On a trial prosthetic leg a lever locks the ankle, and this part keeps it from opening by accident: it stands in a hole of the locked lever and must be pressed in by a fingertip first. Measured outward from the foot's inner block, a 9 mm wooden cheek has an 11 mm bore up to 4.1 mm and an 8 mm hole from there on; the lever lies from 9.6 to 11.6 mm, with an 8.2 mm hole, and can float up to 0.5 mm inward with its shaft. A spring of 6 mm outside diameter pushes from a 6.5 mm bore in the block with 4 to 6 N. The place is dusty and is brushed by trousers; ten are made a year.

The part must reach into the lever, clear it fully when pressed, and never fall out. All of it is round, so it is turned in one chucking. 6061 is ample for a finger's force and doesn't rust against damp wood.

A flange of 10.5 mm, 1.5 mm thick, runs in the 11 mm bore. It keeps the button in and leaves 4.1 − 1.5 = 2.6 mm of travel. It also covers the spring's 6.5 mm bore, so it is the stop at both ends.

The stem is 7.8 mm across, free in both holes. Its straight part ends 8 mm from the flange's underside. At rest that is 10.6 mm out, so it holds at least 1 mm of the lever's thickness. A 1 mm dome on top is flush with the lever, or 0.5 mm proud once the finger has pressed the lever in, so a fingertip finds it but cloth hardly presses it. Pushed home, the dome's top is at 9 mm, 0.6 mm under the lever at its outermost.

But a fingertip can press the lever in too, to 9.1 mm, and that sets the stem's length. The dome's top is still 0.1 mm under the lever there, so the button clears it fully. A straight part of 8.5 mm would hold 0.5 mm more of the lever at rest, but pushed home its dome would still stand 0.4 mm in the hole.

CAD program (FreeCAD, mm):

```python
"""Catch button. z points outward from the flange's underside, which at rest is 2.6 mm out from the block."""

import math

import FreeCAD as App
import Part
from FreeCAD import Vector

FOOT_W = 50
CHEEK_T = 9
LEVER_GAP = 0.6
CATCH_D = 8
CATCH_PLAY = 0.2
CATCH_GRIP = 1  # with the lever at its outermost; the pressed dome must clear it at its innermost, 0.5 further in
CATCH_DOME = 1
CATCH_TRAVEL = 2.6
CATCH_FLANGE_D = 10.5
CATCH_FLANGE_T = 1.5
CHEEK_Y = FOOT_W / 2 - CHEEK_T
LEVER_Y = FOOT_W / 2 + LEVER_GAP
CATCH_L = LEVER_Y + CATCH_GRIP - CHEEK_Y - CATCH_TRAVEL

r, flange = (CATCH_D - CATCH_PLAY) / 2, CATCH_FLANGE_D / 2
top = Vector(0, 0, CATCH_L + CATCH_DOME)
rim = Vector(r, 0, CATCH_L)

# the dome is a spherical cap, level at the top
dome_r = (r**2 + CATCH_DOME**2) / (2 * CATCH_DOME)
half = math.asin(r / dome_r) / 2
middle = Vector(dome_r * math.sin(half), 0, top.z - dome_r * (1 - math.cos(half)))

outline = Part.makePolygon([
    top,
    Vector(0, 0, 0),
    Vector(flange, 0, 0),
    Vector(flange, 0, CATCH_FLANGE_T),
    Vector(r, 0, CATCH_FLANGE_T),
    rim,
])
dome = Part.Arc(rim, middle, top).toShape()
profile = Part.Face(Part.Wire(outline.Edges + [dome]))
button = profile.revolve(Vector(0, 0, 0), Vector(0, 0, 1), 360)

result = button
Part.show(result)
```
